- A toy batter's head, which is driven down 25 mm by a child's fist and takes a rod with it.
- Datum: the chin's lower rim, on the upright axis.
- Neck: a fixed tube, 30 mm outside, whose top is at 25 mm at rest. At full stroke the head must land on it at 50 mm.
- Rod: a shoulder at 50 mm and a D-shaped stud above it, 7 mm across and 9 mm high. Its flat is 2.6 mm from the axis and faces 30° anticlockwise from the back, seen from above. The stud's end has a 2.3 mm pilot hole.
- Spring: 15 mm across, pressing up at 50 mm with 7.5 N at most.
- Cap: its rim is at 36 mm, with a recess of 44.9 mm diameter, 4 mm deep, and a 3 mm key at the back. A ring under its crown, 6.4 to 8.8 mm across, presses at 60.8 mm.
- Shoulders: 27.5 mm below the rim at rest.
- Load: 300 N, often slanting. No finger may get in beside the neck.
- 200,000 a year.

A slanting fist would bend the rod if the head hung on it alone. So an inner tube rides on the neck, with 25 mm of overlap at rest. Its gap is 0.15 mm a side at the top and 0.6 mm at the rim, which is the draft of the core. A closed chin with a 1.5 mm radius joins this tube to the face and leaves no way in for a finger between head and neck.

Under the chin a finger needs 12 mm at full stroke. With the shoulders 27.5 mm below the rim at rest, the gap closes to 2.5 mm, and crushes a finger that lies there beside the neck. So the designers of neck and rod are asked to make both 10.5 mm longer, and to raise the spring's seat in the neck as much, which keeps the spring's force. The gap is then 38 mm at rest and 13 mm at full stroke, or 12.6 mm when the torso rides up by the 0.4 mm of play in its bearing; the last 0.6 mm is for moulding tolerances. The head suits the longer neck and rod as it is, since the neck's top and the rod's shoulder keep their heights above the rim. But it goes into production only together with them, since on the present neck and rod it would crush a finger.

The tube ends in a deck at 50 mm, which seats the spring and lands on the neck. Above it a hub of 10.6 mm takes the rod's stud in a D-shaped socket, so the face stays forward. One screw goes through a 3.2 mm hole in its top. The cap's ring presses on the same hub, right over the rod, and six radial ribs steady it.

It is a single ABS moulding with a straight pull. The face wall thins with its draft from 1.9 mm at the chin to 1.2 mm at its top edge, which enters the cap's recess and has a notch at the back for the key.

The model, in OpenSCAD:

```openscad
/* Head. A closed, round-edged chin joins the face to a tube that rides on the neck, so that a slanting blow doesn't bend the rod.

No finger gets in between chin and neck. With neck and rod 10.5 mm longer, the chin is 18 mm over the shoulders after 20 mm of travel,
where the rod meets a rubber buffer, and 13 mm over them when the buffer is spent and the deck lands on the neck. */

$fn = 180;

WALL = 1.8;
RIB_DRAFT = 0.5;
RIB = 1.5;
LEAD_IN = 0.3;
CLEAR_D = 3.2;
REST_ANGLE = -30;  // the torso, cocked back from the legs
SWING = 120;
PIN_ANGLE = REST_ANGLE + SWING / 2;  // the turn of the rod, and so of its stud's flat, anticlockwise from the back
KEY_PLAY = 0.1;
HEAD_D = 45.4;
HEAD_H = 36;
HEAD_WALL = 1.9;
CHIN_R = 1.5;
// the tube that rides on the neck
DECK_H = 50;
TUBE_WALL = 1.5;
TUBE_PLAY = 0.15;
HUB_H = 9;
HUB_D = 10.6;
SPOKES = 6;
CAP_LAP = 4;
CAP_KEY_W = 3;
CAP_KEY_H = 2;
HUB_TOP = DECK_H + WALL + HUB_H;
SLEEVE_D = 30;
STUD_D = 7;
STUD_FLAT = 2.6;
STUD_PLAY = 0.1;

eps = 0.01;

// What a drafted face gains over a depth.
function lean(depth, angle = RIB_DRAFT) = depth * tan(angle);

// The head's outer radius at a height.
function face_r(z) = HEAD_D / 2 - lean(z - CHIN_R);

// The radius of the head's bore at a height.
function tube_r(z) = SLEEVE_D / 2 + TUBE_PLAY + lean(DECK_H - z);

top = HEAD_H + CAP_LAP;
roof = DECK_H + WALL;
inside = HEAD_D / 2 - HEAD_WALL;

// The D that keys the head to the rod.
module stud_section(play = 0) {
    difference() {
        circle(STUD_D / 2 + play);
        translate([-STUD_D, STUD_FLAT + play]) square([2 * STUD_D, STUD_D]);
    }
}

// A D that narrows upwards from one play to another.
module stud_taper(height, play_low, play_high) {
    hull() {
        translate([0, 0, -eps]) linear_extrude(eps) stud_section(play_low);
        translate([0, 0, height - eps]) linear_extrude(eps) stud_section(play_high);
    }
}

// The rod's socket, with a lead-in at its mouth.
module socket() {
    stud_taper(HUB_H, STUD_PLAY, STUD_PLAY - lean(HUB_H));
    stud_taper(LEAD_IN, STUD_PLAY + LEAD_IN, STUD_PLAY - lean(LEAD_IN));
}

// Radial ribs that stand on the roof.
module spokes(height, reach, thick) {
    for (k = [0 : SPOKES / 2 - 1])
        rotate(k * 360 / SPOKES)
            translate([0, 0, -eps])
                linear_extrude(height + eps, scale = [1 - lean(height) / reach, 1 - 2 * lean(height) / thick])
                    square([2 * reach, thick], center = true);
}

module section() {
    chin_x = face_r(CHIN_R) - CHIN_R / cos(RIB_DRAFT);
    steps = 24;
    polygon(concat(
        [[tube_r(0), 0]],
        [for (i = [0 : steps])
            let (a = -90 + i * (90 + RIB_DRAFT) / steps)
            [chin_x + CHIN_R * cos(a), CHIN_R + CHIN_R * sin(a)]],
        [
            [face_r(top - LEAD_IN), top - LEAD_IN],
            [face_r(top) - LEAD_IN, top],
            [inside + lean(top), top],
            [inside, WALL],
            [tube_r(WALL) + TUBE_WALL, WALL],
            [tube_r(roof) + TUBE_WALL, roof],
            [HUB_D / 2, roof],
            [HUB_D / 2 - lean(HUB_H, 1), HUB_TOP],
            [0, HUB_TOP],
            [0, DECK_H],
            [tube_r(DECK_H), DECK_H]
        ]
    ));
}

difference() {
    union() {
        rotate_extrude() section();
        translate([0, 0, roof]) rotate(90) spokes(HUB_H - 3, tube_r(roof) + TUBE_WALL / 2, RIB);
    }
    translate([0, 0, DECK_H]) rotate(PIN_ANGLE) socket();
    translate([0, 0, DECK_H + HUB_H - 2 * eps]) cylinder(d = CLEAR_D, h = WALL + 3 * eps);
    // A notch at the back keeps the cap's peak forward
    translate([0, HEAD_D / 2, top])
        cube([CAP_KEY_W + 2 * KEY_PLAY, 2 * HEAD_WALL, 2 * (CAP_KEY_H + KEY_PLAY)], center = true);
}
```
